A cover closes the crank side of a pasta machine and hides bearings and rod ends. It is seen and touched daily, and brushed clean.

Datum: side view x,y in mm; z outward from the side plate's inner face.
- The plate has a rim 6 mm high and 1.21 mm thick. Its outside runs through these corners (radius): 86.5,150 (47); 62.5,21 (6.5); -57.5,21 (6.5); -57.5,40.5 (10.5); 6.5,45 (26); 6.5,94.5 (26); -127.5,106.5 (20); -127.5,145 (21). An arc through -8,160.5 closes the top.
- The plate's foot, at y=21–22.2, reaches z=12.5. The base's top is y=21.
- M3 standoffs end at z=10: -75.5,139.5; 3.5,41.5.
- A crank with a 12 mm cross pin enters sockets at z=9: 45,120.5; -12.5,133.7; -47.9,130.6; -83.3,127.5. A 10 mm clamp arm enters at 21,43.5.
- Six loose bars, 5 mm square, have mitred ends whose tips reach z=10. Each must be stopped at its tip, 2 mm off the bar's middle: -7.7,121.4; -31.1,119.3; -43.1,118.3; -66.4,116.2; -78.4,115.2; -101.8,113.1.
- 50,000 a year.

A hollow shape with this many details at 50,000 a year suits injection moulding. ABS gives a good visible surface and takes knocks.

The wall is 2 mm. The plate's foot reaches z=12.5, so the room inside goes to 13 mm and the outer face lies at 15 mm. The edge starts at z=3.7, inside the rim with 0.2 mm of gap, so the rim hides it. An 8.5 mm radius rounds the outer edge and leaves only 2.8 mm of straight side wall. The bottom is open for the foot and stops 0.3 mm above the base; a notch clears the rim's lower corners.

Five 15 mm ports pass the cross pin and the clamp arm. Each has a tube wall inward to z=9, level with the sockets, which guides the crank and helps to keep flour out of the cover.

Two bosses meet the standoffs, with the screw heads sunk 1 mm. Six slim pads end at z=10.3, so the bars can drift only 0.3 mm outward.

The model, in FreeCAD:

```python
"""Crank cover, built with z outward as in the brief; the last line mirrors it, so the finished part's outside faces -z."""

import math

import FreeCAD as App
import Part
from FreeCAD import Vector


def polar(radius, angle, origin=(0, 0)):
    return origin[0] + radius * math.cos(math.radians(angle)), origin[1] + radius * math.sin(math.radians(angle))


WIDTH = 144
INNER = WIDTH / 2 + 1  # inner faces of the plates
BASE_TOP = 21
PLATE_T = 1.21
RIM = 6
CROWN = (-8, 160.5)
CORNERS = [((86.5, 150), 47), ((62.5, BASE_TOP), 6.5), ((-57.5, BASE_TOP), 6.5), ((-57.5, 40.5), 10.5),
           ((6.5, 45), 26), ((6.5, 94.5), 26), ((-127.5, 106.5), 20), ((-127.5, 145), 21)]  # (corner, radius), from the top rear
COVER, COVER_WALL, COVER_R = 15, 2, 8.5
COVER_INSET, COVER_EDGE, COVER_BOTTOM = PLATE_T + 0.2, 3.7, BASE_TOP + 0.3  # its edge lies inside the rim
PORT_D, PORT_DEPTH = 15, 6
CLAMP_AT = (21, 43.5)
COVER_SCREWS, SCREW_SINK = [(-75.5, 139.5), (3.5, 41.5)], 1
STANDOFF_L = 10
DRIVE_AT = (45, 120.5)
CUTS = {"Fine": 2.4, "Medium": 4.5, "Wide": 8}
ROOT_D = 11
CENTRES = 16
FIRST_NIP, PAIR_PITCH, CUT_TILT = (-20.5, 133), 35.5, 5
COMB_ANGLE = 205
TOOTH_L = 9
COMB_WALL = 1.6
BAR = 5
BAR_END = 83
BAR_AT = (ROOT_D / 2 + 1 - BAR / 2, TOOTH_L + COMB_WALL + BAR / 2)


def placement(x=0, y=0, axis=Vector(0, 0, 1), angle=0):
    return App.Placement(Vector(x, y, 0), App.Rotation(axis, angle))


PAIRS = [placement(*polar(-k * PAIR_PITCH, CUT_TILT, FIRST_NIP), angle=CUT_TILT) for k in range(len(CUTS))]
REAR, FLIP = placement(CENTRES / 2), placement(axis=Vector(0, 1, 0), angle=180)
COMB_TURN = placement(angle=COMB_ANGLE)
COMBS = [[pair * side * REAR * COMB_TURN for side in (placement(), FLIP)] for pair in PAIRS]


def xy(place):
    return place.Base.x, place.Base.y


DRIVE_CUTTERS = [xy(pair * REAR) for pair in PAIRS]
PORTS = [DRIVE_AT, CLAMP_AT, *DRIVE_CUTTERS]


def side_outline(inset, below):
    """The C-shaped side; below carries its rear and front edges on past the base."""
    (top, _), (heel, _), (toe, _) = CORNERS[:3]
    corners = list(CORNERS)
    lean = (top[0] - heel[0]) / (top[1] - heel[1])
    corners[1:3] = [((heel[0] - lean * below, heel[1] - below), below / 2), ((toe[0], toe[1] - below), below / 2)]
    points = [Vector(*point, 0) for point, _ in corners]
    crown = Part.Arc(points[-1], Vector(*CROWN, 0), points[0]).toShape()
    outline = Part.Wire(Part.makePolygon(points).Edges + [crown])
    block = Part.Face(outline).extrude(Vector(0, 0, COVER))
    for point, radius in corners:
        middle = Vector(*point, COVER / 2)
        corner = min(block.Edges, key=lambda e: (e.CenterOfMass - middle).Length)
        block = block.makeFillet(radius, [corner])
    base = min(block.Faces, key=lambda f: f.CenterOfMass.z)
    return Part.Face(base.OuterWire).makeOffset2D(-inset)


def pan(outline, z0, z1, radius):
    """The outline as a slab, rounded at its upper face."""
    slab = outline.extrude(Vector(0, 0, z1 - z0)).translated(Vector(0, 0, z0))
    upper = max(slab.Faces, key=lambda f: f.CenterOfMass.z)
    return slab.makeFillet(radius, upper.Edges)


def cover_body(inset):
    """The cover's outside, or with inset its room; it is open toward the base."""
    return pan(side_outline(COVER_INSET + inset, 30), COVER_EDGE - inset, COVER - inset, COVER_R - inset)


def cover_notch():
    """Clears the rim's lower corners."""
    width, height = 2 * CORNERS[1][1], 2 * RIM + 0.4
    return Part.makeBox(200, width, height, Vector(-100, BASE_TOP - width / 2, -height / 2))


def cones(points, z, bottom_r, top_r, height):
    """Upright cones that stand at z."""
    return [Part.makeCone(bottom_r, top_r, height, Vector(x, y, z)) for x, y in points]


pad_z = BAR_END + 0.3 - INNER
pads = [xy(place * placement(BAR_AT[0] - BAR / 2 + 0.5, BAR_AT[1])) for pair in COMBS for place in pair]

part = (
    cover_body(0)
    .cut(cover_body(COVER_WALL))
    .cut(cover_notch())
    .cut(Part.makeBox(400, 100, 100, Vector(-200, COVER_BOTTOM - 100, -50)))
    .fuse(cones(COVER_SCREWS, STANDOFF_L, 4, 4.2, COVER - STANDOFF_L - 1))
)
for x, y in COVER_SCREWS:
    part = part.cut(Part.makeCylinder(1.7, COVER, Vector(x, y, 0)))
    part = part.cut(Part.makeCylinder(3.1, SCREW_SINK, Vector(x, y, COVER - SCREW_SINK)))
part = (
    part.fuse(cones(pads, pad_z, 1, 1.1, COVER - COVER_WALL - pad_z + 0.5))
    .fuse(cones(PORTS, COVER - PORT_DEPTH, PORT_D / 2 + 1, PORT_D / 2 + 1.4, PORT_DEPTH - 1))
    .cut(cones(PORTS, COVER - PORT_DEPTH, PORT_D / 2 - 0.15, PORT_D / 2, PORT_DEPTH))
    .removeSplitter()
)

result = part.mirror(Vector(0, 0, 0), Vector(0, 0, 1))
Part.show(result)
```
